At each end of its stroke a 15.8 mm piston must land softly on the flat floor of its cylinder, 10 million times, in a greased bore at up to 60 °C. The piston's end face has a central hole, 6 mm wide and 15.8 mm deep, with an inner groove 6.8 mm across that runs from 2 to 3.3 mm below the face. When the piston is stopped, about 1 mm must remain between face and floor, under a push of 161 N. Air for the return stroke comes through a 0.4 mm hole in the middle of the floor and must start the piston at 2 bar; the hole in the piston must not trap air. The yearly need is 10,000.

Polyurethane takes repeated blows and is soft enough to snap into place, so the buffer is one moulded plug with no separate fastening. A 5.9 mm stem fits the hole, and a 6.7 mm barb springs out into the groove. The barb tapers toward its tip, which leads it in.

The head is 9 mm across and 1 mm thick, the gap that must remain. Two crossed channels, 1.2 mm wide and 0.5 mm deep, cut its face. They leave about 40 mm² in contact, so 161 N presses with 4 MPa.

The channels are there for the start. If the head sealed on the floor, air at 2 bar would act only on the middle hole, 7 mm², and push with 1.4 N. Through the channels it reaches the whole piston. The 3 mm hole through the plug vents the space behind it.

The part in OpenSCAD (millimetres):

```openscad
// Buffer.

$fn = 96;

BUFFER_D = 9;
BUFFER_H = 1;
BUFFER_VENT_D = 3;
BUFFER_STEM_D = 5.9;
BUFFER_BARB_D = 6.7;
BARB_GROOVE_DEPTH = 2;
BARB_GROOVE_W = 1.3;
BUFFER_CHANNEL_W = 1.2;

// A barbed plug. Its hole vents the piston's core, and two crossed channels let air past its head at the end of the stroke.
module buffer() {
    vent = BUFFER_VENT_D / 2;
    stem = BUFFER_STEM_D / 2;
    barb = BUFFER_BARB_D / 2;
    catch = -BARB_GROOVE_DEPTH;
    tip = 0.1 - BARB_GROOVE_DEPTH - BARB_GROOVE_W;

    difference() {
        rotate_extrude()
            polygon([
                [vent + 0.1, tip], [stem - 0.3, tip],
                [barb, catch - 0.3], [barb, catch],
                [stem, catch], [stem, 0],
                [BUFFER_D / 2, 0], [BUFFER_D / 2 - 0.1, BUFFER_H],
                [vent, BUFFER_H]
            ]);
        translate([0, 0, BUFFER_H / 2])
            linear_extrude(BUFFER_H) {
                square([2 * BUFFER_D, BUFFER_CHANNEL_W], center = true);
                square([BUFFER_CHANNEL_W, 2 * BUFFER_D], center = true);
            }
    }
}

buffer();
```
